- Centre of a hub motor's rotor: it joins the magnets' bell, a sun gear and a brake disc, and turns on a fixed axle.
- Datum: the wheel's middle, with positions along the axle.
- Bearings: two 15 x 24 x 5, side by side from -12 to -2 mm; their outer rings turn.
- Sun gear: its 22.05 mm shank reaches from -1.5 to +4.5 mm.
- Bell: a 3 mm aluminium web from +1.5 to +4.5 mm with a 32 mm bore and three M4 screws on a 42 mm circle.
- Brake disc: 2 mm thick, at -7 to -5 mm, free to slide. Its hole is 33.2 mm with flats 30.1 apart.
- Brake body: 36 mm bore, ending at -3 mm; it must not be touched.
- Torque: 4 N m from the motor, 3.2 N m from the brake.
- The motor runs warm. 20 a year.

Bearings and sun must run true to each other, so their seats are bored in one chucking. The hub is C45 steel. In aluminium, a bearing seat only 0.01 mm tight would lose its grip after some 36 K of warming.

The seat is 23.99 mm and 10 mm deep. A 22 mm bore beyond it forms the bearings' shoulder and holds the sun's shank with 0.05 mm of press.

Outside, 33 mm clears the brake's bore by 1.5 mm. Two milled flats, 30 apart, drive the disc and let it slide; 3.2 N m press on its edges with about 50 MPa. They leave 3 mm of wall round the bearings.

A 52 mm flange, 3.5 mm thick, takes the bell's three screws. It starts at -2 mm, 1 mm clear of the brake. A 31.97 mm pilot centres the bell. The hub is blackened.

CAD program (CadQuery, mm):

```python
"""Rotor hub. Its two flats drive the brake's disc."""

import cadquery as cq

SLIP = 0.06
EDGE = 0.5  # lead-in chamfer
WEB_U = 1.5
BELL_TOP = 4.5
ROTOR_BEARING_U, ROTOR_PILOT, ROTOR_SCREW_R, ROTOR_FLANGE_T = -12, 32, 21, 3.5
ROTOR_HUB_D, ROTOR_FLATS, ROTOR_BORE, ROTOR_SEAT = 33, 30, 22, 23.99  # M7 for the turning outer rings of the 6802s

r, pilot, flange, under = ROTOR_HUB_D / 2, (ROTOR_PILOT - SLIP / 2) / 2, ROTOR_SCREW_R + 5, WEB_U - ROTOR_FLANGE_T
seat, bore = ROTOR_SEAT / 2, ROTOR_BORE / 2

# half section (radius, z), turned about Z
hub = (
    cq.Workplane("XZ")
    .polyline([
        (seat + EDGE, ROTOR_BEARING_U),
        (r - EDGE, ROTOR_BEARING_U),
        (r, ROTOR_BEARING_U + EDGE),
        (r, under),
        (flange, under),
        (flange, WEB_U),
        (pilot, WEB_U),
        (pilot, BELL_TOP - EDGE),
        (pilot - EDGE, BELL_TOP),
        (bore + 0.3, BELL_TOP),
        (bore, BELL_TOP - 0.3),
        (bore, ROTOR_BEARING_U + 10),
        (seat, ROTOR_BEARING_U + 10),
        (seat, ROTOR_BEARING_U + EDGE),
    ])
    .close()
    .revolve(360, (0, 0, 0), (0, 1, 0))
)

# drive flats
hub = (
    hub.copyWorkplane(cq.Workplane("XY", origin=(0, 0, ROTOR_BEARING_U)))
    .pushPoints([(0, -r), (0, r)])
    .rect(2 * r, 2 * r - ROTOR_FLATS)
    .cutBlind(under - EDGE - ROTOR_BEARING_U)
)

# screw holes
hub = (
    hub.copyWorkplane(cq.Workplane("XY", origin=(0, 0, WEB_U)))
    .polarArray(ROTOR_SCREW_R, 60, 360, 3)
    .hole(4, ROTOR_FLANGE_T)
)

result = hub
```
